- Holds a small spectrometer's optics in place and keeps stray light out, at 15 to 35 °C.
- Datum: (x, y) from the centre of its place on a flat chassis, z from the chassis. The beam runs at z = 13.
- Bonded optics, with face centre and facing direction from +x: collimator 12 wide, (-14.6, -18.7), 79.2°; grating 10 wide, (0.1, 18.4), 243.5°. Both are 20 high and 4 thick. Detector 41.6 wide, 19 high, 7.5 thick, (25.7, 0.9), 189.6°, with 2 mm of foam above.
- Slit at (-14.6, 22). Its 6.35 mm threaded port ends at y = 31.8 and takes a plug's nut.
- The focusing mirror's mount has its back at x = -37. M3 screws push it at (y, z) = (-15, 8), (-15, 18), (-1, 13); one pulls at (-10, 13).
- Chassis holes: (±40.5, ±27.5).
- Neighbours: a wall at x = -49, a lamp at y = 34.
- 3,000 a year.

Three optics stand at odd angles and are never adjusted, so their seats must be right as made. I mill the box from solid 6061 and let slanted pocket walls be those seats. A pressed pin beside each optic stops it sideways. One pocket in one clamping keeps all the angles true to each other.

The floor is 3 mm thick, which centres the 20 mm optics on the beam. With the 19 mm detector and 2 mm of foam, the height comes to 24 mm.

Walls are at least 7 mm nearly everywhere. That gives the mirror's three push screws 14 turns of thread for a steady adjustment, and the corners room for M3 threads from above and below. At the slit a 7 mm wall would bury the port, as it would reach y = 32. There the outside is cut back to leave 2 mm, and 4.8 mm of port stands free for the nut.

Corners of 3 mm radius let a 6 mm cutter reach the full 21 mm depth. Black anodising soaks up stray light.

CAD program (build123d, mm):

```python
"""Spectrometer body."""

import math
from build123d import *

DOWEL_D = 3
DOWEL_SEAT = 2.98
BOX_L = 90
BOX_W = 64
BOX_H = 24
BOX_WALL = 7
BOX_FLOOR = 3
BOX_R = 3
BEAM_Z = 13
BOX_SCREWS = [(x, y) for x in (-40.5, 40.5) for y in (-27.5, 27.5)]
SLIT, COLLIMATOR, GRATING, FOCUSER, DETECTOR = (-14.6, 22), (-14.6, -18.7), (0.1, 18.4), (-27, -4.9), (25.7, 0.9)
GRATING_TURN, DETECTOR_TURN, SLIT_D = 9, 3.3, 6.4  # 190 to 850 nm lie sharp on 25 of the detector's 28.7 mm
OPTIC_T = 4
COLLIMATOR_W = 12
GRATING_W = 10
SLIT_WALL = 2
DETECTOR_W = 41.6
DETECTOR_T = 7.5
PULL_AT, PUSH_AT = (-10, BEAM_Z), [(-15, BEAM_Z - 5), (-15, BEAM_Z + 5), (-1, BEAM_Z)]  # y and z of the mount's screws


def tan(degrees):
    return math.tan(math.radians(degrees))


def pin(d, z0, z1, at=(0, 0), taper=0):
    """A round of that size at z0, which narrows toward z1."""
    h = abs(z1 - z0)
    solid = Solid.make_cone(d / 2, d / 2 - h * tan(taper), h) if taper else Solid.make_cylinder(d / 2, h)
    return Pos(*at, z0) * Rot(180 * (z1 < z0), 0, 0) * solid


def facing(at, *toward, turn=0):
    """The place of an optic on the spectrometer's floor: its x halves the angle between the rays."""
    way = sum(((Vector(point) - Vector(at)).normalized() for point in toward), Vector())
    return Pos(*at) * Rot(0, 0, math.degrees(math.atan2(way.Y, way.X)) + turn)


def behind(at, depth, y):
    """Where the plane of an optic's back crosses that y."""
    back = (at * Pos(-depth, 0)).position
    return back.X - (y - back.Y) * tan(at.orientation.Z), y


COLLIMATOR_AT, GRATING_AT = facing(COLLIMATOR, SLIT, GRATING), facing(GRATING, COLLIMATOR, FOCUSER, turn=GRATING_TURN)
DETECTOR_AT = facing(DETECTOR, FOCUSER, turn=DETECTOR_TURN)
OPTIC_STOPS = [tuple((at * Pos(-OPTIC_T / 2, side * (wide + DOWEL_D) / 2)).position)[:2]
               for at, wide, side in ((COLLIMATOR_AT, COLLIMATOR_W, -1), (GRATING_AT, GRATING_W, 1), (DETECTOR_AT, DETECTOR_W, 1))]


def box_outline():
    """It is cut back round the slit's port, for the plug's nut."""
    with BuildSketch() as outline:
        RectangleRounded(BOX_L, BOX_W, 3)
        with Locations((SLIT[0], BOX_W / 2 - BOX_WALL + SLIT_WALL)):
            RectangleRounded(26, 20, 6, align=(Align.CENTER, Align.MIN), mode=Mode.SUBTRACT)
    return outline.sketch


def box_pocket():
    """Its slanted walls are the seats of collimator, detector and grating; a pin beside each is its side stop."""
    x, y = BOX_L / 2 - BOX_WALL, BOX_W / 2 - BOX_WALL
    with BuildSketch() as pocket:
        Polygon((-x, -y), (-25, -y), behind(COLLIMATOR_AT, OPTIC_T, -21.5), behind(COLLIMATOR_AT, OPTIC_T, -y), behind(DETECTOR_AT, DETECTOR_T, -y),
                behind(DETECTOR_AT, DETECTOR_T, y), (9, y), behind(GRATING_AT, OPTIC_T, 19.5), behind(GRATING_AT, OPTIC_T, y), (-x, y), align=None)
        fillet([v for v in pocket.vertices() if abs(v.Y) > y - 1], BOX_R)
    return pocket.sketch


with BuildPart() as body:
    extrude(box_outline(), BOX_H)
    with BuildSketch(Plane.XY.offset(BOX_FLOOR)):
        add(box_pocket())
    extrude(amount=BOX_H, mode=Mode.SUBTRACT)
    add([pin(DOWEL_SEAT, 0, BOX_FLOOR, at) for at in OPTIC_STOPS], mode=Mode.SUBTRACT)
    for at in BOX_SCREWS:
        add([pin(2.5, 0, BOX_H, at), pin(3, 0, 8, at), pin(3, BOX_H, BOX_H - 8, at)], mode=Mode.SUBTRACT)  # M3 from both sides
    with Locations(Pos(SLIT[0], 0, BEAM_Z) * Rot(-90, 0, 0)):
        add(pin(SLIT_D, 0, BOX_W), mode=Mode.SUBTRACT)
    with Locations(Location(Plane.YZ.offset(-BOX_L / 2))):
        add([pin(3.4, 0, BOX_WALL, PULL_AT), *[pin(3, 0, BOX_WALL, at) for at in PUSH_AT]], mode=Mode.SUBTRACT)  # M3

result = body.part
```
